At each end of its travel, a robot's sliding spindle stops when a steel collar on it meets the end of a nut. We want something soft between them.

The spindle is 25 mm across, grooved for balls and greased. The collars are 39 mm across, and the nuts' ends are 42 and 50 mm. The part travels with its collar and must stay against it without help. To keep the full stroke it may take up no more than 4 mm of length.

The lift is zeroed by driving slowly onto the stop, with up to 210 N. A program error could bring 11 kg at 1.1 m/s, about 7 J, and the spinning nut and motor add more than that; it is rare, and the part may be replaced afterwards. Two per robot, so 2,000 a year.

Grease on the spindle rules out natural rubber, so this is a flat ring of NBR, cut from 3 mm sheet with a steel-rule die. A moulded shape would add a tool and bring nothing here.

The bore is 23.5 mm, 1.5 mm under the spindle. The ring is stretched on and stays against its collar by its own grip. A steel-rule die holds such a bore only to about ±0.4 mm, so with a bore only 0.4 mm under the spindle the largest would have no grip at all, and grease swells NBR a little and opens them further. A ring that hangs under its collar could then slip down onto the nut. The 23.5 mm bore leaves at least 1.1 mm of stretch in a new ring, which still goes on by hand. The ring is cut 34 mm across and grows to about 35 mm on the spindle. There it is backed by the 39 mm collar, with about 2 mm all round for the rubber to bulge into.

In slow zeroing, 210 N on about 470 mm² is 0.45 MPa, which the rubber takes lightly and repeatably. A full-speed crash is another matter: 3 mm of rubber can't absorb so much energy gently, and the collar and nut will feel the blow. The length limit would allow only 1 mm more, which changes little, so that case has to be tested.

The part in CadQuery (millimetres):

```python
"""Bumper."""

import cadquery as cq

QUILL_D = 25
BUMPER = (34, 3)
BUMPER_BORE = QUILL_D - 1.5  # stretched onto the quill; it still grips at the die's largest bore

result = (
    cq.Workplane("XY")
    .circle(BUMPER[0] / 2)
    .circle(BUMPER_BORE / 2)
    .extrude(BUMPER[1])
)
```
